Sheets of this shape form the 100 mm stator stack of a four-pole motor that gives 4 N m continuously and 26 N m at peak. The rotor inside measures 61.4 mm. Twelve coils, each of 39 turns of two 0.71 mm wires, must lie in slots with liners 0.25 mm thick, each coil side in its own slot. The stack sits in an aluminium housing with a 106 H7 bore that can be warmed to 160 °C for assembly and may reach 130 °C in service; two M5 set screws at −45° reach in to a radius of 51.5 mm to stop it from turning. With 200 sheets to a motor, 300,000 are needed a year.

At 300,000 a year a progressive die pays, and 0.5 mm M400-50A is a common motor sheet that limits eddy losses. Twelve coils with two sides each need 24 slots.

The 62 mm bore leaves a 0.3 mm air gap. Teeth are 4 mm wide with parallel sides, so the flux stays even along them. Half a pole's flux needs about 6 × 4 × (2/π) / 2 = 7.6 mm of back iron, and 8.1 mm remain behind the slots. The 2.2 mm slot mouths let single wires in.

The outside is 106.15 mm, +0.11/0. The tightest sheet still drops into the warm housing, whose bore opens by 0.34 mm. Nominal sizes stay tight to about 148 °C, the loosest to 118 °C. A notch 5.4 mm wide therefore takes the set screws. It lies behind a slot, where 6.5 mm of iron are left, so the flux is denser at that one place.

The part in FreeCAD (millimetres):

```python
"""Stator lamination."""

import math
import FreeCAD as App
import Part
from FreeCAD import Vector

STATOR_SHRINK = 0.15
STATOR_D = 106
LAMINATION = 0.5
STATOR_BORE = 62
STATOR_SLOTS = 24
TOOTH = 4
SLOT_MOUTH = 2.2
SLOT_START = 32.2
SLOT_END = 45
LOCK_W = 5.4
LOCK_R = 51.5
LOCK_ANGLE = -45

ORIGIN = Vector(0, 0, 0)
Z = Vector(0, 0, 1)


def upright_edges(shape):
    return [e for e in shape.Edges if abs(e.Vertexes[0].Z - e.Vertexes[-1].Z) > LAMINATION / 2]


def stator_slot(inset=0):
    """A slot between parallel teeth, on +X."""
    half = lambda r: r * math.tan(math.pi / STATOR_SLOTS) - TOOTH / 2 - inset
    near, far = SLOT_START + inset, SLOT_END - inset
    outline = Part.makePolygon([
        Vector(near, -half(near), 0),
        Vector(far, -half(far), 0),
        Vector(far, half(far), 0),
        Vector(near, half(near), 0),
        Vector(near, -half(near), 0),
    ])
    slot = Part.Face(outline).extrude(Vector(0, 0, LAMINATION))
    corners = [e for e in upright_edges(slot) if e.CenterOfMass.x > far - 0.01]
    return slot.makeFillet(2 - inset, corners)


def open_slot():
    """The slot with its mouth to the bore."""
    closed = stator_slot()
    mouth = Part.makeBox(3, SLOT_MOUTH, LAMINATION, Vector(SLOT_START - 2, -SLOT_MOUTH / 2, 0))
    return closed.fuse(mouth).removeSplitter()


slot = open_slot()
slots = [slot.rotated(ORIGIN, Z, i * 360 / STATOR_SLOTS) for i in range(STATOR_SLOTS)]

lock = Part.makeBox(LOCK_W, LOCK_W, LAMINATION, Vector(LOCK_R, -LOCK_W / 2, 0))
lock = lock.makeFillet(0.5, upright_edges(lock)).rotated(ORIGIN, Z, LOCK_ANGLE)

# The disc is turned so that its seam falls in the lock notch
disc = Part.makeCylinder((STATOR_D + STATOR_SHRINK) / 2, LAMINATION).rotated(ORIGIN, Z, LOCK_ANGLE)
lamination = disc.cut(Part.makeCylinder(STATOR_BORE / 2, LAMINATION))
lamination = lamination.cut(slots + [lock]).removeSplitter()

result = lamination
Part.show(result)
```
